We need the left half of a lobby robot's torso shell, 200 a year. Heights are from the floor, depths from the drive axle. It stands on a waist 292 mm wide and 298 mm deep at 532 mm, meets its mirror image on the centreline, and ends under a 3 mm collar round the head; from 120 mm behind the axle it stands outside the collar instead, and runs up to 1,146 mm. In front it tucks behind a 3 mm chest panel that leans back 7 degrees. It slides on sideways over a frame that is up to 256 mm wide with its speakers. It must leave room for half of a centred rear hatch, 162 mm wide, from 665 to 950 mm; let sound out from a 64 mm speaker 68 mm behind the axle at 630 mm; and pass a sensor body 29.6 x 11.6 mm, 10 mm behind it at 545 mm. M3 screws near the rear seam, at 548 and 1,112 mm, join the halves through plates inside it. Rails and a bracket bonded inside the half are screwed to the frame and the waist. Visitors will lean on it.

A shell 613 mm tall would need a very large injection mould, which 200 a year can't carry. It is vacuum formed in ABS with a 3 mm wall, then routed and painted. The sheet thins as it is drawn: over a tool about 280 x 613 mm and 140 mm high, 172,000 mm² of it must cover 422,000 mm². So an 8 mm sheet leaves about 3.3 mm on average, and a 3 mm sheet would leave only 1.2 mm. The model draws the wall even; the first pieces must be measured for thin corners.

The half comes off its tool sideways, and near the seam front and back would run almost parallel to that pull. So the surface swells by 0.7 mm over the last 45 mm, which gives about 1.8 degrees of draft at the seam. The edge stops 0.5 mm short of the centreline, for a 1 mm joint.

Routing does the rest. The hatch cut-out has 1 mm of gap, the sensor gets a 30 x 12 mm slot, and the speaker gets 127 holes of 3.5 mm within a 78 mm circle. Two 3.4 mm holes, 12 mm from the centreline at the rear, have shallow spot faces so that the screw heads sit flat. A panel is raised out of the back and side, 12 mm at the side and 9 mm behind.

The model, in FreeCAD:

```python
"""Left torso half."""

import math
import FreeCAD as App
import Part
from FreeCAD import Vector

WALL = 3
SEAM = 1
BOND = 0.15  # twice this is the gap behind the chest panel and under the collar
WAIST_TOP = 532
TORSO_Z, TORSO_TOP = WAIST_TOP + SEAM, 1146
MID_Y = 10  # the widest line of every section
OVAL = 0.2  # share of an ellipse in each section, which crowns its four sides
COLUMN = [(420, 150, -157, 171, 5.2, 4.7), (480, 148, -151, 158, 5.4, 5.0), (535, 146, -146, 152, 5.4, 5.2), (605, 145, -141, 151, 5.4, 5.4),
          (700, 144, -134, 151, 5.6, 5.4), (965, 137, -114, 151, 5.6, 5.4), (1200, 128, -98, 150, 5.6, 5.4)]
PANEL_RISE, PANEL_RAMP, PANEL_BACK_LESS = 12, 19, 0.25  # it stands out a quarter less at the back than at the sides
PANEL_Z, PANEL_TOP, PANEL_TOP_FALL = 567, 1083, 9  # the top edge falls forward by this angle
PANEL_FRONT, PANEL_LEAN, PANEL_CORNERS = -9, 6.5, (55, 75)  # front edge at PANEL_Z; corner radii below and above
GRILLE_Y, GRILLE_Z, GRILLE_RINGS, GRILLE_PITCH, GRILLE_HOLE = 68, 630, 6, 6.2, 3.5
TORSO_LEVELS = range(TORSO_Z - 11, TORSO_TOP + 12, 6)
SEAM_RIDGE = (0.7, 45)  # height and run-out of the draft at the centre seam
SIDE_EYE = (MID_Y, 545)  # y, z
SIDE_EYE_SLOT = (30, 12)
SEAM_PLATE_Z = (548, 1112)
SEAM_SCREW_X = 12
SPOT_FACE = (8, 0.4)
CHEST_LEAN, CHEST_T = 7, 3
CHEST_Y, CHEST_Z = -80, 656  # where the flat chest runs into the curved ledge
CHEST_LENGTH, LEDGE_R = 308, 58
SHOULDER_ARCS = [(290, 31), (125, 70), (230, 90)]  # radius, and the lean that each arc ends at
TRIM_END_Y = 120  # behind this the shell rises outside the collar, to TORSO_TOP
HATCH_W = 162
HATCH_Z = 665
HATCH_TOP = 950
HATCH_R = 14


def sin(degrees):
    return math.sin(math.radians(degrees))


def cos(degrees):
    return math.cos(math.radians(degrees))


def block(x0, x1, y0, y1, z0, z1):
    return Part.makeBox(x1 - x0, y1 - y0, z1 - z0, Vector(x0, y0, z0))


def rod(d, start, way, length):
    return Part.makeCylinder(d / 2, length, Vector(*start), Vector(*way))


def drill(shape, d, places, way, depth=20):
    """Holes in the shape, from each place along one way."""
    return shape.cut([rod(d, p, way, depth) for p in places])


def ring_of(count, radius, x=0, y=0):
    return [(x + radius * cos(360 * k / count), y + radius * sin(360 * k / count)) for k in range(count)]


def grille(rings, pitch, x, y):
    return [(x, y), *(p for k in range(1, rings + 1) for p in ring_of(6 * k, k * pitch, x, y))]


def row_at(rows, at):
    """The row between the given ones, on curves that never overshoot them."""
    k = max(i for i, row in enumerate(rows[:-1]) if row[0] <= at)
    rate = lambda i: [(v - u) / (rows[i + 1][0] - rows[i][0]) for u, v in zip(rows[i], rows[i + 1])]
    slope = lambda i: [2 * p * q / (p + q) if p * q > 0 else 0 for p, q in zip(rate(max(i - 1, 0)), rate(min(i, len(rows) - 2)))]
    h = rows[k + 1][0] - rows[k][0]
    t = (at - rows[k][0]) / h
    return [(1 + 2 * t) * (1 - t) ** 2 * a + t * (1 - t) ** 2 * h * p + t * t * (3 - 2 * t) * b + t * t * (t - 1) * h * q
            for a, b, p, q in zip(rows[k], rows[k + 1], slope(k), slope(k + 1))][1:]


def outline(z, count=480):
    """The half of the column's section at z that lies at +x, from the middle of the front to the middle of the back."""
    half, front, back, n_front, n_back = row_at(COLUMN, z)
    points = []
    for k in range(count + 1):
        s, c = sin(180 * k / count), -cos(180 * k / count)
        depth, n = (MID_Y - front, n_front) if c < 0 else (back - MID_Y, n_back)
        r = OVAL + (1 - OVAL) * (abs(s) ** n + abs(c) ** n) ** (-1 / n)
        points.append((half * r * s, MID_Y + depth * r * c))
    return points


def normals(z):
    """For each point of the outline: its outward direction in plan, and how much a wall's slope widens it in plan."""
    here, found = outline(z), []
    line = [(-here[1][0], here[1][1]), *here, (-here[-2][0], here[-2][1])]
    for (x0, y0), (x, y), (x1, y1), (xa, ya) in zip(line, here, line[2:], outline(z + 0.1)):
        length = math.hypot(x1 - x0, y1 - y0)
        nx, ny = (y1 - y0) / length, (x0 - x1) / length
        found.append((nx, ny, math.hypot(1, ((xa - x) * nx + (ya - y) * ny) / 0.1)))
    return found


def spaced(z, points, count):
    """So many of the points at even steps along the outline."""
    here, run = outline(z), [0]
    for a, b in zip(here, here[1:]):
        run.append(run[-1] + math.dist(a, b))
    found, i = [points[0]], 0
    for k in range(1, count):
        s = run[-1] * k / count
        while run[i + 1] <= s:
            i += 1
        f = (s - run[i]) / (run[i + 1] - run[i])
        found.append(tuple(a + (b - a) * f for a, b in zip(points[i], points[i + 1])))
    return found + [points[-1]]


def inset_outline(z, inset):
    """The outline behind a wall."""
    return [(x - nx * inset * lean, y - ny * inset * lean) for (x, y), (nx, ny, lean) in zip(outline(z), normals(z))]


def skin_at(z, x):
    """The point of the column's back at height z with that x, and the way out of it in plan."""
    line = [(*p, *n[:2]) for p, n in zip(outline(z), normals(z))][::-1]
    a, b = next((a, b) for a, b in zip(line, line[1:]) if b[0] >= x)
    px, py, nx, ny = (u + (v - u) * (x - a[0]) / (b[0] - a[0]) for u, v in zip(a, b))
    return Vector(px, py, z), Vector(nx, ny, 0).normalize()


def torso_wall_at(z, x):
    """The point of the torso's back wall near the centre seam."""
    (point, way), (height, run_out) = skin_at(z, x), SEAM_RIDGE
    return point + way * (height * max(1 - x / run_out, 0) ** 2)


def seam_screw_seat(z):
    """y of the spot face under a screw of the back seam."""
    return round(torso_wall_at(z, SEAM_SCREW_X).y - SPOT_FACE[1], 1)


def panel_rise(y, z, inset):
    """How far the raised back panel stands out of the torso at y, z."""
    def round_corner(a, b, r):
        return r - math.hypot(r - a, r - b) if a < r and b < r else min(a, b)

    behind = (y - PANEL_FRONT) * cos(PANEL_LEAN) - (z - PANEL_Z) * sin(PANEL_LEAN)
    under = (PANEL_TOP - z) * cos(PANEL_TOP_FALL) - (COLUMN[-1][3] - y) * sin(PANEL_TOP_FALL)
    inside = min(round_corner(behind, z - PANEL_Z + PANEL_RAMP / 3, PANEL_CORNERS[0]), round_corner(behind, under + PANEL_RAMP / 3, PANEL_CORNERS[1]))
    t = min(max((inside - inset / 3) / PANEL_RAMP, 0), 1)
    return PANEL_RISE * t * t * (3 - 2 * t)


def torso_section(z, inset, past):
    """The section of one torso half at z, running on past the centre seam."""
    height, run_out = SEAM_RIDGE
    points = []
    for (x, y), (nx, ny, _) in zip(inset_outline(z, inset), normals(z)):
        rise = panel_rise(y, z, inset) * (1 - PANEL_BACK_LESS * ny * ny) + height * max(1 - x / run_out, 0) ** 2
        points.append((x + nx * rise, y + ny * rise))
    points = spaced(z, points, 80)
    lean = 2 * height / run_out * past
    points = [(-past, points[0][1] - lean), *points, (-past, points[-1][1] + lean)]
    curve = Part.BSplineCurve()
    curve.interpolate(Points=[Vector(x, y, z) for x, y in points], Parameters=[float(k) for k in range(len(points))])
    return curve


def torso_wall():
    wires = []
    for z in TORSO_LEVELS:
        a, b = torso_section(z, 0, 6), torso_section(z, WALL, 6)
        wires.append(Part.Wire([a.toShape(), Part.makeLine(a.EndPoint, b.EndPoint), b.toShape(), Part.makeLine(b.StartPoint, a.StartPoint)]))
    return Part.makeLoft(wires, True, False, False, 8)


def chest_point(up, behind=0):
    """y, z of the place so far up the flat chest from the ledge's curve and so far behind its face."""
    return (CHEST_Y + up * sin(CHEST_LEAN) + behind * cos(CHEST_LEAN), CHEST_Z + up * cos(CHEST_LEAN) - behind * sin(CHEST_LEAN))


def ledge_point(lean, behind=0):
    y, z = chest_point(0, -LEDGE_R)
    return (y + (LEDGE_R + behind) * cos(lean), z - (LEDGE_R + behind) * sin(lean))


def chest_line(behind):
    """The side view's line from the ledge up the chest to the shoulder's last arc, so far behind the face: lines (two points) and arcs (three)."""
    tip = ledge_point(90, behind)
    line = [[(tip[0] - 30, tip[1]), tip], [tip, ledge_point(45, behind), chest_point(0, behind)], [chest_point(0, behind), chest_point(CHEST_LENGTH, behind)]]
    lean = CHEST_LEAN
    for radius, end in SHOULDER_ARCS[:-1]:
        (y, z), r = line[-1][-1], radius - behind
        line.append([(y + r * (cos(lean) - cos(a)), z + r * (sin(a) - sin(lean))) for a in (lean, (lean + end) / 2, end)])
        lean = end
    return line


def wire_of(line, x):
    """Lines (two points) and arcs (three points) in the side view's plane at x."""
    line = [[Vector(x, y, z) for y, z in part] for part in line]
    return Part.Wire([(Part.LineSegment(*part) if len(part) == 2 else Part.Arc(*part)).toShape() for part in line])


def across(line, *closing, half=250):
    """The side view's region inside a line and its closing points, as a solid across the whole width."""
    points = [line[-1][-1], *closing, line[0][0]]
    return Part.Face(wire_of(line + [list(pair) for pair in zip(points, points[1:])], -half)).extrude(Vector(2 * half, 0, 0))


def shell_trim():
    """The cut edge of a torso half: behind the chest panel and under the collar, then up outside the collar at the back."""
    line = chest_line(CHEST_T + 2 * BOND)
    (y0, z0), (radius, _), start = line[-1][-1], SHOULDER_ARCS[-1], SHOULDER_ARCS[-2][1]
    r = radius - CHEST_T - 2 * BOND
    end = math.degrees(math.acos(cos(start) - (TRIM_END_Y - y0) / r))
    line.append([(y0 + r * (cos(start) - cos(a)), z0 + r * (sin(a) - sin(start))) for a in (start, (start + end) / 2, end)])
    y, z = line[-1][-1]
    return line + [[(y + 12 * (cos(a) - cos(end)), z + 12 * (sin(end) - sin(a))) for a in (end, (end + 15) / 2, 15)]]


def hatch_opening():
    opening = block(-HATCH_W / 2 - SEAM, HATCH_W / 2 + SEAM, 110, 170, HATCH_Z - SEAM, HATCH_TOP + SEAM)
    return opening.makeFillet(HATCH_R + SEAM, [e for e in opening.Edges if e.BoundBox.YLength > 30])


def side_eye_slot():
    (y, z), (length, height) = SIDE_EYE, SIDE_EYE_SLOT
    r = height / 2
    y0, y1 = y - length / 2 + r, y + length / 2 - r
    line = [[(y0, z - r), (y1, z - r)], [(y1, z - r), (y1 + r, z), (y1, z + r)],
            [(y1, z + r), (y0, z + r)], [(y0, z + r), (y0 - r, z), (y0, z - r)]]
    return Part.Face(wire_of(line, 120)).extrude(Vector(40, 0, 0))


def make_left_torso_half():
    """The robot's left, at +x."""
    trim = shell_trim()
    keep = across(trim, (200, trim[-1][-1][1]), (200, TORSO_Z), (trim[0][0][0], TORSO_Z))
    keep = keep.common(block(SEAM / 2, 200, -200, 200, TORSO_Z, TORSO_TOP))
    keep = keep.cut([hatch_opening(), side_eye_slot()])
    half = torso_wall().common(keep)
    half = drill(half, GRILLE_HOLE, [(130, y, z) for y, z in grille(GRILLE_RINGS, GRILLE_PITCH, GRILLE_Y, GRILLE_Z)], (1, 0, 0), 30)
    half = drill(half, 3.4, [(SEAM_SCREW_X, 140, z) for z in SEAM_PLATE_Z], (0, 1, 0))
    half = drill(half, SPOT_FACE[0], [(SEAM_SCREW_X, seam_screw_seat(z), z) for z in SEAM_PLATE_Z], (0, 1, 0), 3)
    return half.removeSplitter()


result = make_left_torso_half()
Part.show(result)
```
